The shaft of a 100 W servo motor. Positions are from the mounting face, positive toward the load.

- Output: 8 h6, plain, ending at +25.
- Lip seal from -1.5 to +2.5, in oil.
- Front bearing: bore 8, inner ring 12.5 outside, from -9.85 to -2.85. It is fixed to the shaft both ways, with a DIN 471 circlip on the load side.
- Rotor pack with end rings: bore 9.96, from -52.8 to -13.8, pressed on from the rear.
- Rear bearing: bore 8, inner ring 11.5 outside, from -64.8 to -58.8.
- Encoder hub: bore 6, 5 deep, on a shim against the shaft's end at -70.5, held by an M2.5 screw that enters up to 5.6.
- Loads: 88 N across the tip, 59 N inward, 0.95 N m peak, 5000 r/min.
- 100,000 a year.

Everything that turns hangs on this piece, so its journals and output end are ground in one holding. C45 can be hardened locally where the seal's lip runs.

Diameters step down from an 11.4 mm collar. The rotor pack comes over the rear and stops against it, on a knurled 10 mm seat that carries the torque. The collar's other face locates the front bearing and stays below its 12.5 mm inner ring, so it can't rub the shield.

Journals are 8.005 mm, a light press. The output end is 7.995, so the front bearing slides over it before it grips. The circlip's groove is 7.6 across and 0.9 wide.

Both bearing shoulders have a 7.7 mm undercut for the grinding wheel. In the front one, 88 N at the tip gives 2610 / 44.8, or 58 N/mm². C45 carries that with margin for the notch: a factor of 3 for the small corner radius makes it 174, against about 250 in rotating bending. Both undercuts are 1 mm wide with a flat floor, and start at the shoulder itself. A round floor of 0.5 mm radius would leave 0.14 mm of full journal standing there, just where the wheel should run out. The corners have a 0.1 mm radius, as 0.2 wouldn't fit in the depth of 0.15.

The hub's stub is 5.98 mm, with 7 mm of M2.5 thread.

The model, in CadQuery:

```python
"""Shaft. Origin: the encoder's end."""

import math
import cadquery as cq

COVER_H, REAR_H, BODY_H, FRONT_H, SHAFT_OUT = 24, 8, 43, 13, 25
Z_BODY = COVER_H + REAR_H
Z_FRONT = Z_BODY + BODY_H
Z_FLANGE = Z_FRONT + FRONT_H
LEAD_IN = 0.3
PITCH = {2: 0.4, 2.5: 0.45}
FRONT_RECESS, RING_PROUD = 3.3, 0.15  # these place the front bearing, so that its circlip turns clear of the lip seal
FRONT_BEARING, REAR_BEARING = (8, 22, 7, 12.5), (8, 19, 6, 11.5)  # 608 and 698: bore, outside, width, inner ring
JOURNAL_PRESS = 0.005
Z_FRONT_BEARING = Z_FRONT + FRONT_RECESS - RING_PROUD
STACK = 35
Z_CORE = 37.2
REAR_RECESS = 2.8
SHAFT_D = 8
SHAFT_UNDER = 0.005
SHAFT_CHAMFER = 0.4
Z_SHAFT, STUB_D, STUB_L, STUB_THREAD = 17.5, 6, 5.5, 7
COLLAR_D = 11.4
CORE_SEAT_D = 10
NECK_D = 9.6
CLIP_GROOVE = 7.6
CLIP_SLOT = 0.9
CENTRE_D, STUB_CENTRE = 2, 3.2  # centre holes
UNDERCUT_D, UNDERCUT_W, UNDERCUT_R = 7.7, 1, 0.1  # the grinding wheel's run-out at both bearing shoulders; the corners' radius is less than the depth, so that no journal is left at the shoulder
BALANCE_T = 2
Z_REAR_BEARING = Z_BODY - REAR_RECESS - REAR_BEARING[2]
HUB_PLAY = 0.02
HUB_SCREW_D = 2.5


def tan(angle):
    return math.tan(math.radians(angle))


def chamfered(points):
    """A path whose corners (x, y, size) are cut off."""
    path = []
    for k, (x, y, *size) in enumerate(points):
        for u, v, *_ in (points[k - 1], points[(k + 1) % len(points)]) if size else ():
            share = size[0] / math.hypot(u - x, v - y)
            path.append((x + (u - x) * share, y + (v - y) * share))
        path += [] if size else [(x, y)]
    return path


def section(points):
    """The half section (radius, z) of a round piece."""
    return cq.Workplane("XZ").polyline(chamfered(points)).close()


def drilled_depth(d, thread):
    return thread + 2.5 * PITCH[d]


def tapped_hole(d, thread):
    """A blind tapped hole from z = 0 upward: the thread, then the drill's run-out and point."""
    core, depth = (d - PITCH[d]) / 2, drilled_depth(d, thread)
    return section(
        [(0, 0), (d / 2, 0), (d / 2, thread), (core, thread), (core, depth), (0, depth + core / tan(70))]
    ).revolve(360, (0, 0, 0), (0, 1, 0))


SHAFT_L = Z_FLANGE + SHAFT_OUT - Z_SHAFT
SHAFT_NECK = Z_REAR_BEARING + REAR_BEARING[2] - Z_SHAFT
SHAFT_KNURL = (Z_CORE - BALANCE_T - Z_SHAFT, Z_CORE + STACK + BALANCE_T - Z_SHAFT)
SHAFT_COLLAR = Z_FRONT_BEARING - Z_SHAFT
SHAFT_CLIP = SHAFT_COLLAR + FRONT_BEARING[2]
SHAFT_UNDERCUTS = (SHAFT_NECK - UNDERCUT_W / 2, SHAFT_COLLAR + UNDERCUT_W / 2)
JOURNAL_D, SHAFT_END_D = SHAFT_D + JOURNAL_PRESS, SHAFT_D - SHAFT_UNDER
SHAFT_REAR = [(STUB_CENTRE / 2, 0), ((STUB_D - HUB_PLAY) / 2, 0, LEAD_IN), ((STUB_D - HUB_PLAY) / 2, STUB_L), (JOURNAL_D / 2, STUB_L, LEAD_IN), (JOURNAL_D / 2, SHAFT_NECK),
              (NECK_D / 2, SHAFT_NECK), (NECK_D / 2, SHAFT_KNURL[0] - 1), (CORE_SEAT_D / 2, SHAFT_KNURL[0]), (CORE_SEAT_D / 2, SHAFT_KNURL[1]), (COLLAR_D / 2, SHAFT_KNURL[1])]
SHAFT_FRONT = [(COLLAR_D / 2, SHAFT_COLLAR), (JOURNAL_D / 2, SHAFT_COLLAR), (JOURNAL_D / 2, SHAFT_CLIP), (CLIP_GROOVE / 2, SHAFT_CLIP), (CLIP_GROOVE / 2, SHAFT_CLIP + CLIP_SLOT),
               (SHAFT_END_D / 2, SHAFT_CLIP + CLIP_SLOT), (SHAFT_END_D / 2, SHAFT_L, SHAFT_CHAMFER), (CENTRE_D / 2, SHAFT_L)]

shaft = section(
    [(0, STUB_CENTRE / 2 / tan(30)), *SHAFT_REAR, *SHAFT_FRONT, (0, SHAFT_L - CENTRE_D / 2 / tan(30))]
).revolve(360, (0, 0, 0), (0, 1, 0))

undercut_section = (
    cq.Sketch()
    .push([((UNDERCUT_D + SHAFT_D) / 2, z) for z in SHAFT_UNDERCUTS])
    .rect(SHAFT_D, UNDERCUT_W)
    .reset()
    .vertices()
    .fillet(UNDERCUT_R)
    .reset()
)
undercuts = cq.Workplane("XZ").placeSketch(undercut_section).revolve(360, (0, 0, 0), (0, 1, 0))

result = shaft.cut(undercuts).cut(tapped_hole(HUB_SCREW_D, STUB_THREAD))
```
